A pipette's volume dial must click ten times a turn and stay where it is set. This ring does not turn; a spring presses it on to the rotating tenths ring. Levels are in mm above the tenths ring's upper end.
- Tenths ring (acetal): its end face, Ø7 to 8.5, has ten radial V notches, 0.8 deep, with flanks at 40° to the face.
- Spring: Ø13.2, wire 0.8, free length 37, 0.27 N/mm; its upper end is fixed at 28.5.
- Handle: a Ø17.4 bore with seven ribs, 40° apart, whose crests lie on Ø14.4. The middle rib is 1.3 wide. Opposite it is a slot 7.3 wide that reaches 10.2 from the axis.
- Plunger: a Ø5.2 shank slides and turns through the middle; a hexagon 6.4 over corners passes at assembly.
- Passing a notch should take 10 to 20 N mm from the spring, at a friction of 0.2.
- Production is 50,000 a year.

The ring needs teeth that slide on acetal for years, and PA6 wears better against acetal than acetal does against itself. It is moulded, with all ten teeth in one face.

The teeth have the notches' 40° flanks but are cut blunt, 0.15 mm short of the bottom, and the disc stays 0.2 mm clear of the tenths ring. So only the flanks bear, and they centre each click. To pass, the ring lifts 0.65 mm.

The disc is 1.5 mm thick, which leaves the spring 26.8 mm. Lifted, it gives 0.27 × 10.9 = 2.9 N, and the torque is 2.9 × tan(40° + 11.3°) × 3.9 = 14 N mm. As the spring is squeezed by 10 mm, a few tenths of moulding error hardly change that.

A fork on the middle rib and a 7.1 mm key in the slot opposite share the torque, so the ring is not pushed to one side. The Ø14 disc slides between the ribs. A pilot of Ø11.2, 2 mm high, centres the spring, and a Ø6.8 hole clears the plunger.

The model, in CadQuery:

```python
"""Click ring. It slides between the handle's ribs, and a pilot on its back centres the spring.

z = 0 is the disc's underside, 0.2 above the tenths ring's upper end.
Constants that end in _H are heights above the handle's lower face.
"""

from math import radians, tan
import cadquery as cq

DRAFT = 0.009  # half a degree a side
PLAY = 0.1
BORE_R, SLOT_W = 9.26, 4.2  # radius of the handle's bore and half width of its slot, at the handle's lower face
RIB_W = (1.2, 1.8)
WEB_H, WEB_T, WEB_HOLE = 90, 2, 6.8
STOP_H = 28
HUB_BORE = 6.6
NECK_R = 4.8
COVER_T = 1.8
CUP_L = 28.2
LUG_TIP = 10.2
CUP_H = STOP_H + COVER_T
COUNTER_TOP = CUP_H + CUP_L
CLICKS, NOTCH, FLANK, CLICK_LIFT = 10, 0.8, 40, 0.65
CLICK_R, CLICK_T, CLICK_GAP, CLICK_FORK = 7, 1.5, 0.2, (8.2, 4)
CROWN_H = COUNTER_TOP + 1.5
CLICK_H = CROWN_H + CLICK_GAP
CLICK_SPRING = (0.8, 13.2, 7, 37, WEB_H - WEB_T - CLICK_H - CLICK_T)


def slot_w(h):
    return SLOT_W - DRAFT * h


def click_vees(crown):
    """The click's radial notches, or its teeth, for a tenths ring that ends at the height crown."""
    half, inner = NOTCH / tan(radians(FLANK)), HUB_BORE / 2 - PLAY
    vee = (
        cq.Workplane("YZ", origin=(inner, 0, crown))
        .polyline([(0, -NOTCH), (half, 0), (half, CLICK_GAP), (-half, CLICK_GAP), (-half, 0)])
        .close()
        .extrude(NECK_R - inner)
    )
    vees = vee
    for k in range(1, CLICKS):
        vees = vees.union(vee.rotate((0, 0, 0), (0, 0, 1), 360 * k / CLICKS))
    return vees


wire, outer, *_ = CLICK_SPRING
pilot, top = outer / 2 - wire - 2 * PLAY, CLICK_T + 2

# a fork on the middle rib and a key in the slot opposite share the torque
fork = (
    cq.Workplane("XY")
    .center(-CLICK_FORK[0] / 2, 0)
    .rect(*CLICK_FORK)
    .extrude(CLICK_T)
    .cut(
        cq.Workplane("XY")
        .center(-BORE_R / 2, 0)
        .rect(BORE_R, RIB_W[0] + 3 * PLAY)
        .extrude(CLICK_T)
    )
)
key = cq.Workplane("XY").box(
    LUG_TIP - PLAY, 2 * slot_w(CLICK_H + top) - 2 * PLAY, CLICK_T, centered=(False, True, False)
)
spring_pilot = (
    cq.Workplane("XZ")
    .polyline([(pilot - 1.2, CLICK_T), (pilot, CLICK_T), (pilot - 0.2, top), (pilot - 1.1, top)])
    .close()
    .revolve(360, (0, 0, 0), (0, 1, 0))
)

# the teeth are blunt, and bear on their flanks
tips = (
    cq.Workplane("XY", origin=(0, 0, -CLICK_GAP - CLICK_LIFT))
    .circle(CLICK_R)
    .extrude(-NOTCH)
)
teeth = click_vees(-CLICK_GAP).cut(tips)

bore = cq.Workplane("XY", origin=(0, 0, -NOTCH - CLICK_GAP)).circle(WEB_HOLE / 2).extrude(top + 2)

result = (
    cq.Workplane("XY")
    .circle(CLICK_R)
    .extrude(CLICK_T)
    .union(fork)
    .union(key)
    .union(spring_pilot)
    .union(teeth)
    .cut(bore)
)
```
